In a welded hopper for loose metal parts of up to 15 mm, often oily, this piece leads the contents from the front wall down to the outlet, and it bears up to 50 N. Seen from the machine's front (x) and the bench (z), the front wall's inside is at x 290.5 and the outlet begins behind an upright 1.5 mm cheek at x 336 to 337.5, whose top is at z 240; the near and far walls are 85 mm apart inside, and the near one, which joins the front wall by a bend of 1.5 mm inner radius, bears an M4 nut 7.9 mm across and 2 mm high at x 332, z 249, whose screw reaches 3 mm in from the wall. The hopper's rim is at z 345, all its seams have to be tight, and 200 are built a year.

Parts must slide off without help. Dry steel on steel can stick up to about 27 degrees, at a friction of 0.5, so I slope the floor at 45. The dead wedge beneath it then takes 47 x 47 / 2 x 85 mm, or 94 cm³; at 60 degrees it would take over 160.

The piece is a flat 304 sheet, 1.5 mm thick, 85 mm wide and 68 mm long. It is laser-cut and welded to the walls, then passivated with the hopper. The lower edge laps over the cheek's top, so no ledge holds parts back and the seam is easy to close. With its edges welded, 50 N gives about 14 MPa across the width.

Two cuts fit it to its neighbours. A notch 3.3 x 8.2 mm in the near edge goes round the nut and its screw's tip, and the upper near corner is rounded at 2.2 mm for the bend between the two walls.

By itself the notch isn't tight: it leaves up to 1.3 mm open beside the nut, and oil would drip through it. A weld there could spoil the nut, so I have the gap filled with oil-proof epoxy paste, after passivation and with the screw in place. The screw then stays in for good.

The model, in build123d:

```python
"""Box floor. Laps over the cheek, and is notched round the near wall's nut.

Drawn flat: x runs from the near wall to the far one, y up the slope from the cheek's rear top edge, z up from the underside.
"""

from math import cos, radians, sin
from build123d import *

STEEL_T = 1.5
BOX_X = 289
BOX_NEAR = -215
BOX_FAR = -127
BOX_Z = 240
CHUTE_SCREWS = [(332, 249), (364, 249), (396, 249)]
CHEEK_X = 336
FLOOR_SLOPE = 45
FLOOR_NOTCH = (3.3, 8.2)
Y = Vector(0, 1, 0)


def block(xs, ys, zs, mode=Mode.ADD):
    with Locations((min(xs), min(ys), min(zs))):
        Box(*(abs(b - a) for a, b in (xs, ys, zs)), align=Align.MIN, mode=mode)


def outline(corners):
    """A face through corners (x, y), or (x, y, radius) where one is rounded."""
    with BuildSketch(mode=Mode.PRIVATE) as sketch:
        Polygon(*(c[:2] for c in corners), align=None)
        for x, y, radius in (c for c in corners if len(c) == 3):
            fillet(sketch.vertices().sort_by_distance((x, y, 0))[0], radius)
    face = sketch.face()
    return face if face.normal_at().Z > 0 else -face


def leaf(face, corners, t, mode=Mode.ADD):
    extrude(face * outline(corners), amount=t, dir=face.z_dir, mode=mode)


BOX_FACE = Plane.XZ.offset(-BOX_NEAR)
BOX_INSIDE = BOX_FAR - STEEL_T
BOX_FLOOR = Plane((CHEEK_X + STEEL_T, BOX_NEAR + STEEL_T, BOX_Z), x_dir=Y, z_dir=(sin(radians(FLOOR_SLOPE)), 0, cos(radians(FLOOR_SLOPE))))

width, length = BOX_INSIDE - BOX_NEAR - STEEL_T, (CHEEK_X - BOX_X) / cos(radians(FLOOR_SLOPE))
nut = BOX_FLOOR.to_local_coords(BOX_FACE.from_local_coords(CHUTE_SCREWS[0])).Y
with BuildPart() as floor:
    leaf(Plane.XY, [(0, -STEEL_T), (width, -STEEL_T), (width, length), (0, length, 2.2)], STEEL_T)
    block((0, FLOOR_NOTCH[0]), (nut - FLOOR_NOTCH[1] / 2, nut + FLOOR_NOTCH[1] / 2), (0, STEEL_T), Mode.SUBTRACT)  # epoxy paste fills the gap round the nut

result = floor.part
```
